Please design the iron return path of a small relay magnet. Its upper front edge is the armature's pivot; measure from the middle of that edge.

- Core: 3.2 mm tail riveted through, 10.3 mm down, its shoulder 15.4 mm back. Flux at pull-in is 12.3 µWb.
- Plastic base: floor 23.1 mm down; two seats, 1.92 mm wide, 6.9 mm each side, 15.4 to 16.9 mm back, 24.1 to 26.2 mm down.
- Return spring: pulls forward with 4 N, 2.2 mm up. Its hook reaches 1.25 mm behind the middle of its anchor, and the cover's wall is 17.2 mm back. Bending the anchor sets pull-in.
- Armature: an 11.8 mm neck just ahead of the edge, to be guided sideways. Its hoods rest on the pivot line from 6.3 mm outward.
- Coil: starts 1.6 mm down; its holder's wings are 15.9 mm apart.
- Wires: pass down 3 to 11 mm back, beyond 6 mm from the middle.

Quantity: 1,000,000 a year.

One bent strip can carry the flux, the pivot and the spring's anchor. It is stamped from 1.5 mm low-carbon steel, then annealed, because cold-worked iron would stay magnetised, and zinc plated.

The top leg narrows to 12 mm to let the wires pass. A 4.9 mm window, from which the spring's post is lanced, leaves (12 − 4.9) × 1.5 = 10.7 mm² there. The flux density is 12.3 / 10.7 = 1.15 T, which this steel carries without saturating.

The post leans forward 8°. Upright, its hook would reach 16.15 + 1.25 = 17.4 mm back, into the cover's wall. At its root it bears 4 × 5.2 / 0.71 = 29 MPa, yet the soft steel can still be bent to set pull-in.

At the front the leg widens to 15.2 mm to support the hoods. Two horns run 1.5 mm past the pivot edge, 12 mm apart, and guide the armature's neck with 0.1 mm each side.

Two barbed legs, 2 mm wide, press into the base.

The model, in CadQuery:

```python
"""Yoke."""

import cadquery as cq

BITE = 0.1  # the legs' barbs stand this much proud of each edge
BITE_Z = 9
FLOOR_Z = 10.9
AXIS_Z = 23.7
YOKE_X, YOKE_T, YOKE_W, YOKE_R = -12.2, 1.5, 15.8, 0.8
YOKE_FACE = YOKE_X + YOKE_T
PIVOT_X, PIVOT_Z = 4.7, 34  # the yoke's upper front edge
WAIST_W, WAIST_X, HORN_W, HORN_X = 12, (-7, 2.2), 15.2, 6.2
LEG_W, LEG_Z, ARCH_W, ARCH_Z = 2, 7.8, 3.2, 14.8
LEG_Y = (YOKE_W - LEG_W) / 2
POST_W, POST_NECK, POST_Z = 1.9, 1.2, 37.4
POST_LEAN = 8  # so that the spring's hook clears the cover's wall
TAIL_D = 3.2
SPRING_Z = 36.2


def mirrored(half):
    """The corners (u, v, radius) of a symmetric outline, from its right half."""
    return half + [(-u, v, r) for u, v, r in reversed(half)]


def profile(corners):
    """A face from corners (u, v, radius)."""
    points = [corner[:2] for corner in corners]
    sketch = cq.Sketch().polygon([*points, points[0]])
    for u, v, radius in corners:
        if radius:
            sketch = sketch.vertices(cq.selectors.NearestToPointSelector((u, v, 0))).fillet(radius).reset()
    return sketch


def barb(edge, tip, side=1):
    """Corners of a barb on a stamped edge: a ramp up to the tip, then the step that holds."""
    return [(edge, tip - 0.6, 0), (edge + side * BITE, tip, 0), (edge, tip, 0)]


def spring_post(shift, width=POST_W):
    """Right half of a post with a neck for the spring's hook; heights are z + shift."""
    neck = SPRING_Z + shift
    return [(width / 2, neck - 0.6, 0), (POST_NECK / 2, neck - 0.2, 0), (POST_NECK / 2, neck + 0.2, 0),
            (width / 2, neck + 0.5, 0), (width / 2, POST_Z + shift, 0.6)]


POST_SLOT = POST_W / 2 + YOKE_T
BEND_X, BEND_Z = YOKE_FACE + YOKE_R, PIVOT_Z - YOKE_T - YOKE_R
SLOT_X, SLOT_Z, RELIEF_R = -4.7, BEND_Z - YOKE_T / 2, 0.7
POST_ROOT = BEND_Z + 0.2
YOKE_BACK = [(LEG_Y - LEG_W / 2 - ARCH_W, FLOOR_Z + 0.4, 0.8), (LEG_Y - LEG_W / 2 - ARCH_W, ARCH_Z, 1.5),
             (LEG_Y - LEG_W / 2, ARCH_Z, 1.5), *reversed(barb(LEG_Y - LEG_W / 2, BITE_Z, -1)),
             (LEG_Y - LEG_W / 2, LEG_Z, 0.5), (YOKE_W / 2, LEG_Z, 0.5), *barb(YOKE_W / 2, BITE_Z)]  # y, z
YOKE_TOP = [(YOKE_W / 2, WAIST_X[0], 0.8), (WAIST_W / 2, WAIST_X[0], 0.8), (WAIST_W / 2, WAIST_X[1], 0.7),
            (HORN_W / 2, WAIST_X[1], 0.7), (HORN_W / 2, HORN_X, 0.4), (WAIST_W / 2, HORN_X, 0.4),
            (WAIST_W / 2, PIVOT_X, 0)]  # y, x


def bend(width, angle):
    """A strip of the sheet, bent forward from the top of the back."""
    return (
        cq.Workplane("XY", origin=(BEND_X, 0, BEND_Z))
        .moveTo(-YOKE_R - YOKE_T / 2, 0)
        .rect(YOKE_T, width)
        .revolve(angle, (0, 0, 0), (0, 1, 0))
    )


back = (
    cq.Workplane("YZ", origin=(YOKE_X, 0, 0))
    .placeSketch(
        profile(mirrored([*YOKE_BACK, (YOKE_W / 2, BEND_Z, 0)]))
        .push([(0, AXIS_Z)])
        .circle(TAIL_D / 2, mode="s")
        .reset()
    )
    .extrude(YOKE_T)
)
top = (
    cq.Workplane("YX", origin=(0, 0, PIVOT_Z))
    .placeSketch(profile(mirrored([(YOKE_W / 2, BEND_X, 0), *YOKE_TOP])))
    .extrude(YOKE_T)
)
# the window that the spring's post is cut from
window = (
    cq.Workplane("XY", origin=(YOKE_X - 1, 0, BEND_Z))
    .box(SLOT_X - YOKE_X + 1, 2 * POST_SLOT, PIVOT_Z - BEND_Z, centered=(False, True, False))
    .edges("|Z")
    .fillet(YOKE_R)
)
# bend reliefs
reliefs = (
    cq.Workplane("YZ", origin=(YOKE_X, 0, (SLOT_Z + PIVOT_Z) / 2))
    .rarray(POST_W + YOKE_T, 1, 2, 1)
    .rect(YOKE_T, PIVOT_Z - SLOT_Z)
    .extrude(YOKE_T)
    .edges("|X")
    .fillet(RELIEF_R)
)
post = (
    cq.Workplane("YZ", origin=(YOKE_X, 0, BEND_Z))
    .placeSketch(profile(mirrored([(POST_W / 2, 0, 0), *spring_post(-POST_ROOT)])))
    .extrude(YOKE_T)
    .rotate((BEND_X, 0, BEND_Z), (BEND_X, 1, BEND_Z), POST_LEAN)
)

result = (
    back.union(bend(YOKE_W, 90))
    .union(top)
    .cut(window)
    .cut(reliefs)
    .union(bend(POST_W, POST_LEAN))
    .union(post)
)
```
